- Job: keeps rain and hose spray (IPX4) out of the electronics housing of a robotic mower, between its lower tub and its cover.
- Groove in the tub's rim: 3.2 mm wide, 2.2 mm deep, bottom corners rounded 0.4.
- Its path follows an outline with corners at (x, ±y, radius) = (-404, 46, 40), (-352, 112, 30), (92, 112, 25), (124, 66, 20) mm. The groove runs from 0.9 to 4.1 mm outside that line.
- The cover's flat flange closes hard on the rim. Sixteen screws outside the groove pull it down, up to 124 mm apart.
- Outdoors for years; the housing is opened now and then for repair and must seal again.
- 20,000 a year.

The flange closes hard on the rim, so the groove's depth sets the squeeze and the screws' torque doesn't. I make the ring round, 2.8 in diameter: closing to 2.2 squeezes it by 0.6, or 21%. That leaves something in hand where the flange bows between screws 124 apart.

Rubber changes shape but not volume, so the groove must not be full. The section is 6.2 mm² in a groove of 7.0 mm², 88% full. The room for the bulge is 0.2 on each side at the ring's middle, and more above and below it.

Silicone takes little permanent set, which matters for a joint that is opened and closed again. The ring is pressed in one piece to the groove's own outline. It has no joint to leak, and it lies in the corners without being stretched round them. The round section seals however it is turned. A rectangular one, 2.1 wide and 2.8 high, would also fit on its side, and there it wouldn't seal: 2.8 goes into the groove's 3.2, and the 2.1 that is then its height ends 0.1 below the rim. One twist left in a long straight is enough for that.

The model, in OpenSCAD:

```openscad
// Gasket, not yet squeezed. z = 0 is the groove's floor, 2.2 below the rim.

$fn = 96;

box = [[-404, 46, 40], [-352, 112, 30], [92, 112, 25], [124, 66, 20]];  // x, y, radius at the rim
// round, so that a twist can't lay it below the rim
middle = 2.5;  // its middle outside the wall
d = 2.8;       // diameter

steps = $fn / 4;  // per corner

// A right half and its mirror image, as one closed outline.
function both(corners) = concat(
    corners,
    [for (k = [len(corners) - 1 : -1 : 0]) [corners[k][0], -corners[k][1], corners[k][2]]]
);

function xy(c) = [c[0], c[1]];
function unit(v) = v / norm(v);
function left(v) = [-v[1], v[0]];

// The stations along a clockwise, convex outline, grown outward:
// [centre of the corner's arc, its radius, angle]
function outline(corners, grow = 0) = let (n = len(corners)) [
    for (k = [0 : n - 1])
        let (
            p = xy(corners[k]),
            r = corners[k][2],
            a = unit(p - xy(corners[(k + n - 1) % n])),
            b = unit(xy(corners[(k + 1) % n]) - p),
            centre = p - left(a + b) * r / (1 + a * b),
            start = atan2(left(a)[1], left(a)[0]),
            turn = acos(a * b)
        )
        for (i = [0 : steps]) [centre, r + grow, start - turn * i / steps]
];

// A round cord, swept along the closed path and resting on z = 0.
module cord(path, d) {
    n = len(path);
    m = $fn;
    points = [
        for (s = path, j = [0 : m - 1])
            let (
                u = 360 * j / m,
                r = s[1] + d / 2 * cos(u)
            )
            [s[0][0] + r * cos(s[2]), s[0][1] + r * sin(s[2]), d / 2 + d / 2 * sin(u)]
    ];
    faces = [
        for (i = [0 : n - 1], j = [0 : m - 1])
            let (
                i2 = (i + 1) % n,
                j2 = (j + 1) % m
            )
            each [
                [i * m + j, i2 * m + j, i2 * m + j2],
                [i * m + j, i2 * m + j2, i * m + j2]
            ]
    ];
    polyhedron(points, faces, convexity = 4);
}

cord(outline(both(box), middle), d);
```
